This is the roof of a mowing deck that weighs 43 kg with its engine and turns a blade that sweeps a 556 mm circle; 800 are needed a year. From the crankshaft's axis, x forward, fixed side plates stand at y ±307, and a 3 mm skirt will follow the roof's edge below. An engine stand rests on top, with 4 mm legs whose outer faces lie at y ±125, from x -255 to 135. From below, three engine bolts with 18 mm heads are tightened at (101.5, 0) and (-50.8, ±88), and a belt drive reaching x -225 and y ±84 is fitted. A guard under it takes 6 mm bolts at x -220 and 95, y ±142, and four 6 mm thick hangers have 50 mm tabs centred at x 199.7 and -220.3, y ±254.

The blade and the side plates set the width. At 580 mm, the skirt's inside clears the blade tip by 9 mm and its outside clears the side plates by 17. The length is 680 mm. Corners of 110 mm radius let the skirt be rolled round them instead of being joined at each corner.

Everything under the engine is fitted from below, so the roof has a 365 x 208 mm opening. It passes the belt drive and leaves 7 mm beside the heads of the outer engine bolts. A 17 mm ledge remains inside the stand's legs for welding.

I use 3 mm S235, laser cut flat, about 7 kg. The four hanger slots are 50.2 x 6.4 mm. Cut in the same setting as everything else, they fix the hangers' pitch without a separate measurement.

CAD program (CadQuery, mm):

```python
"""Deck top."""

from math import cos, radians, sin
import cadquery as cq

SIDES = (-1, 1)
PLATE_T = 3
CRANK_T = 6
CLEAR = {3: 3.4, 4: 4.5, 5: 5.5, 6: 6.6, 8: 9, 10: 10.5, 12: 13}  # holes for bolts
PIVOT_X = (298, -72)
CRANK_Y = 262
DECK_ARM, DECK_ANGLE = 175, 188
DECK_PLAY = 2
BUSH_FLANGE = 3
HANGER_Y = CRANK_Y - DECK_PLAY - BUSH_FLANGE - CRANK_T / 2
HANGER_TAB = 50  # stands in a slot of the deck top, which sets the pitch of the pins
DECK_X = -60
DECK_L = 680
DECK_W = 580
DECK_R = 110
ENGINE_X = -50
OPENING_X = (-245, 120)
OPENING_W = 208
GUARD_BOLTS = [(x, y) for x in (-220, 95) for y in (-142, 142)]


def polar(r, angle, x=0, y=0):
    return x + r * cos(radians(angle)), y + r * sin(radians(angle))


DECK_PIN = polar(DECK_ARM, DECK_ANGLE)
HANGER_SLOTS = [
    (x + DECK_PIN[0] + way * HANGER_TAB / 2 - ENGINE_X, s * HANGER_Y)
    for x, way in zip(PIVOT_X, (1, -1))
    for s in SIDES
]

# the belt drive is fitted through this
opening = (
    cq.Workplane("XY", origin=(sum(OPENING_X) / 2, 0, 0))
    .rect(OPENING_X[1] - OPENING_X[0], OPENING_W)
    .extrude(PLATE_T)
    .edges("|Z")
    .fillet(25)
)
bolt_holes = cq.Workplane("XY").pushPoints(GUARD_BOLTS).circle(CLEAR[6] / 2).extrude(PLATE_T)
hanger_slots = (
    cq.Workplane("XY")
    .pushPoints(HANGER_SLOTS)
    .rect(HANGER_TAB + 0.2, CRANK_T + 0.4)
    .extrude(PLATE_T)
)

top = (
    cq.Workplane("XY", origin=(DECK_X - ENGINE_X, 0, 0))
    .rect(DECK_L, DECK_W)
    .extrude(PLATE_T)
    .edges("|Z")
    .fillet(DECK_R)
    .cut(opening)
    .cut(bolt_holes)
    .cut(hanger_slots)
)

result = top
```
